In a robotic mower each wheel turns round its own gearmotor. A fixed part must hold the motor and carry the wheel from the leg. Positions are along the axle from the wheel's middle plane, positive toward the leg.

- Leg: flat face at 42 with a 39 mm hole 3.5 mm deep, and clearance holes for four M3 screws on a 46 mm circle.
- Motor: 36 mm round from its front face at -24 to 45.5, then a potted rear end, 33 mm round, inside the leg to 53; 22 mm boss in front; four M3 threads on 28 mm.
- Two wheel bearings 45 x 58 x 7, at -22 to -15 and 19 to 26. They go on from the free end; the outer one must be retained there.
- Wheel's lip seal: 48 mm shaft, 27.5 to 31.5.
- A rotating hub leaves a 50 mm bore beyond -27, with its floor at -32.
- Load: 206 N up at the middle plane; 5 N m motor reaction.
- Water and grass outside; keep them off the motor.
- 4,000 needed yearly.

Bearing seats, seal track and motor bore must share one axis, so the sleeve is turned from 6061-T6 bar. Aluminium also leads the motor's heat to the leg. Anodising protects it from wet grass.

From the free end to the flange the diameters grow: 45 mm for both bearings, 48 for the seal, 53 for the flange. Wheel and bearings therefore slide on from the free end, up to the shoulder at 26, and a ring in a groove at -22 holds them.

The motor slides in from the leg's side, in a 36.5 mm bore, and is screwed to a 4 mm end wall. An O-ring groove near the leg seals round it.

The wheel's load bends the sleeve with 206 x 26 = 5.4 N m at the shoulder, only 1 MPa in the 45 by 36.5 mm section. The bought parts set the wall, not strength. A short pilot centres the sleeve in the leg. Its four M3 threads are blind, so they let no water through.

The part in CadQuery (millimetres):

```python
"""Motor sleeve."""

import math
import cadquery as cq

LEG_IN = 42
WHEEL_BEARING = (45, 58, 7)  # 6809
WHEEL_BEARING_X = (-22, 19)
SLEEVE_END, SLEEVE_FLOOR, SLEEVE_FLANGE = -28, -24, 32.5
SLEEVE_D, SLEEVE_BORE, SLEEVE_TRACK_D, SLEEVE_PILOT_D = 53, 36.5, 48, 39
SLEEVE_PCD = 46
TRACTION_PCD = 28


def slope(degrees):
    return math.tan(math.radians(degrees))


def circle_of(pcd, count, start=45):
    """Points on a pitch circle."""
    return [(pcd / 2 * math.cos(a), pcd / 2 * math.sin(a)) for a in (math.radians(start + 360 * k / count) for k in range(count))]


def turned(points):
    """(r, z) points revolved about z."""
    return cq.Workplane("XZ").polyline(points).close().revolve(360, (0, 0), (0, 1))


PITCH = {3: 0.5, 4: 0.7, 5: 0.8}


def tapped_hole(d, thread, depth, place):
    """A blind tapped hole down from a place, with the rest of its tap drill."""
    core = (d - PITCH[d]) / 2
    return turned([(0, 0), (d / 2, 0), (d / 2, -thread), (core, -thread), (core, -depth), (0, -depth - core * slope(31))]).translate(place)


SLEEVE_SCREWS = circle_of(SLEEVE_PCD, 4)
SLEEVE_CLIP = (42.5, 1.85)  # DIN 471 groove for 45
SLEEVE_GROOVE = (38.4, 36, 38)  # for an O-ring 36 x 1.5 round the motor: diameter, from, to
SLEEVE_THREAD = (7.3, 8.1)  # tapped and drilled depth
TRACTION_SCREWS = circle_of(TRACTION_PCD, 4)


def make_motor_sleeve():
    r, track, flange, pilot = WHEEL_BEARING[0] / 2 - 0.01, SLEEVE_TRACK_D / 2, SLEEVE_D / 2, SLEEVE_PILOT_D / 2 - 0.02
    clip, shoulder, groove = WHEEL_BEARING_X[0], WHEEL_BEARING_X[1] + WHEEL_BEARING[2], SLEEVE_CLIP[0] / 2
    part = turned([
        (11, SLEEVE_END), (r - 1, SLEEVE_END), (r, SLEEVE_END + 1), (r, clip - SLEEVE_CLIP[1]), (groove, clip - SLEEVE_CLIP[1]), (groove, clip), (r, clip), (r, shoulder),
        (track - 0.4, shoulder), (track, shoulder + 1), (track, SLEEVE_FLANGE), (flange, SLEEVE_FLANGE), (flange, LEG_IN), (pilot, LEG_IN), (pilot, LEG_IN + 2.2), (pilot - 0.3, LEG_IN + 2.5),
        (SLEEVE_BORE / 2 + 0.3, LEG_IN + 2.5), (SLEEVE_BORE / 2, LEG_IN + 2.2), (SLEEVE_BORE / 2, SLEEVE_FLOOR), (11, SLEEVE_FLOOR),
    ])
    groove_d, z0, z1 = SLEEVE_GROOVE
    part = part.cut(cq.Workplane("XY", origin=(0, 0, z0)).circle(groove_d / 2).extrude(z1 - z0))
    part = part.cut(
        cq.Workplane("XY", origin=(0, 0, SLEEVE_END))
        .pushPoints(TRACTION_SCREWS)
        .circle(3.4 / 2)
        .extrude(SLEEVE_FLOOR - SLEEVE_END)
    )
    for x, y in SLEEVE_SCREWS:
        part = part.cut(tapped_hole(3, *SLEEVE_THREAD, (x, y, LEG_IN)))
    return part


result = make_motor_sleeve()
```
